A servo motor's rotor, about 7 kg, must be balanced to G2.5 at 2500 rpm by removing metal near its two ends. The core and its magnets must not be drilled. One part at each end gives that metal, and also closes off the magnets endways. 6,000 are needed a year.

- It sits on a ground steel shaft seat of 45.04, against the end of the steel core.
- The magnets lie on the core between diameters 95 and 101.8. A glass band is wound over them and on over this part.
- At most 4 mm of length is free at each end.
- At the front end the part fills the 3 mm between the core and a shaft collar of 50. Beside the collar the seat is undercut to 44.4 over a width of 2 mm.
- It must not short-circuit the magnets' flux.
- It must stay tight at 100 °C with no screws or keys.

Steel here would bridge the magnets' ends, so I take aluminium 6061-T6, which is non-magnetic and easy to drill. A plain ring turned from tube does the job.

The outside is 101.8, level with the magnets, so the band runs on without a step. The thickness is 3 mm. The core lies right behind it, so the holes are sunk with a flat end mill and stop 0.5 mm short of the core. An 8 mm hole 2.5 mm deep at radius 42 removes 0.34 g, or 14 g·mm. G2.5 allows about 33 g·mm at each end, so four neighbouring holes correct about 1.7 times that.

Aluminium grows away from the steel shaft by about 0.044 mm at 100 °C. I bore the ring 44.95, an interference of 0.09, and half is left when hot. Cold, the bore is stretched by 0.2 %, a hoop stress of at most 138 N/mm², about half of the alloy's yield. The ring is heated to slip on. Edges are chamfered 0.25 mm.

The front ring spans the undercut and grips on only 0.75 mm of the seat. Hot, with a pressure of at least 34 N/mm² and a friction of 0.1, that still holds about 8 N·m. The ring's own inertia asks for about 0.6 N·m at the motor's peak torque of 50 N·m, so it stays tight. The collar and the core hold it endways.

CAD program (CadQuery, mm):

```python
"""Balance ring."""

import cadquery as cq

LEAD_IN = 0.5
CORE_D, CORE_BORE, ROTOR_FIT = 95, 45, 0.04
MAGNET_T = 3.4
BALANCE_T, BALANCE_FIT = 3, 0.09  # aluminium on steel: half of the fit is left when hot
ROTOR_D = CORE_D + 2 * MAGNET_T
BALANCE_BORE = CORE_BORE + ROTOR_FIT - BALANCE_FIT

result = (
    cq.Workplane("XY")
    .circle(ROTOR_D / 2)
    .circle(BALANCE_BORE / 2)
    .extrude(BALANCE_T)
    .edges("%CIRCLE")
    .chamfer(LEAD_IN / 2)
)
```
